Landing leg for a crop spraying drone, used at the front right and, turned round, at the rear left. The datum is the point where its axis meets the underside of the body's beam.
- The foot end meets a skid's axis 65 mm outboard, 119 mm forward and 395 mm down.
- Top: a round socket of 20.25 mm bore, with its floor 10 mm along the leg and its mouth at 46 mm. An M4 screw crosses it at 32 mm, square to the leg and to the fore-and-aft direction.
- A level crossbar meets the leg 198 mm below the datum. An M5 screw on the crossbar's axis passes through the leg.
- The skid's fitting ends 15 mm from the skid's axis, with a plug made to suit the leg.
- Hard landing: 446 N upwards at the foot. Fore and aft, the skid ties the feet together.
- Light, weatherproof; 20,000 a year.

Both ends are round and the leg is straight, so a sawn tube does the job without tooling. The leg's axis is 417.6 mm long. Less 10 mm at the socket's floor and 15 mm at the skid, the tube is 392.6 mm.

I take 20 x 1.5 mm in 6061-T6. At the socket's mouth the foot stands 58 mm further out: 446 N x 58 mm / 375 mm³ = 69 MPa. At the crossbar the screw hole cuts the section modulus to about 234 mm³, but the lever is only 32.4 mm, which gives 62 MPa. Both are about a quarter of yield.

The M4 hole is 4.5 mm and square to the tube. The M5 hole is 5.5 mm and follows the crossbar, so it runs 9° off square and is turned 2.7° from the first. That makes the leg handed. Paint covers it after drilling.

CAD program (CadQuery, mm):

```python
"""Right hand leg."""

import cadquery as cq

CLEAR = {3: 3.4, 4: 4.5, 5: 5.5, 6: 6.6}  # ISO 273 medium
BELLY_Z = 432
BEAM_X = 183
BEAM_H = 20
LEG_D, LEG_WALL, LEG_TOP, LEG_FOOT, CROSSBAR_Z = 20, 1.5, (BEAM_X, -179, BELLY_Z - BEAM_H), (248, -298, 17), 214
MOUNT_FLOOR = 10
MOUNT_SCREW = 32
SADDLE_NECK = 15

UP = (0, 0, 1)


def tube(d, wall, start, end, cross=()):
    """A tube along x, with holes (x, direction, diameter) right across it."""
    piece = cq.Workplane("YZ", origin=(start, 0, 0)).circle(d / 2).circle(d / 2 - wall).extrude(end - start)
    for x, along, size in cross:
        hole = cq.Workplane(cq.Plane(origin=(x, 0, 0), normal=along)).circle(size / 2).extrude(d, both=True)
        piece = piece.cut(hole)
    return piece


LEG_WAY = (cq.Vector(LEG_FOOT) - cq.Vector(LEG_TOP)).normalized()
LEG_L = (cq.Vector(LEG_FOOT) - cq.Vector(LEG_TOP)).Length
KNEE = (CROSSBAR_Z - LEG_TOP[2]) / LEG_WAY.z


def leg_plane(hand):
    """x runs down a front leg from its top; z is the axis of the screw there."""
    down = cq.Vector(hand * LEG_WAY.x, LEG_WAY.y, LEG_WAY.z)
    return cq.Plane(origin=(0, 0, 0), xDir=down, normal=down.cross(cq.Vector(0, 1, 0)))


def leg_tube(hand):
    return LEG_D, LEG_WALL, MOUNT_FLOOR, LEG_L - SADDLE_NECK, [(MOUNT_SCREW, UP, CLEAR[4]), (KNEE, leg_plane(hand).toLocalCoords(cq.Vector(1, 0, 0)), CLEAR[5])]


result = tube(*leg_tube(1))
```
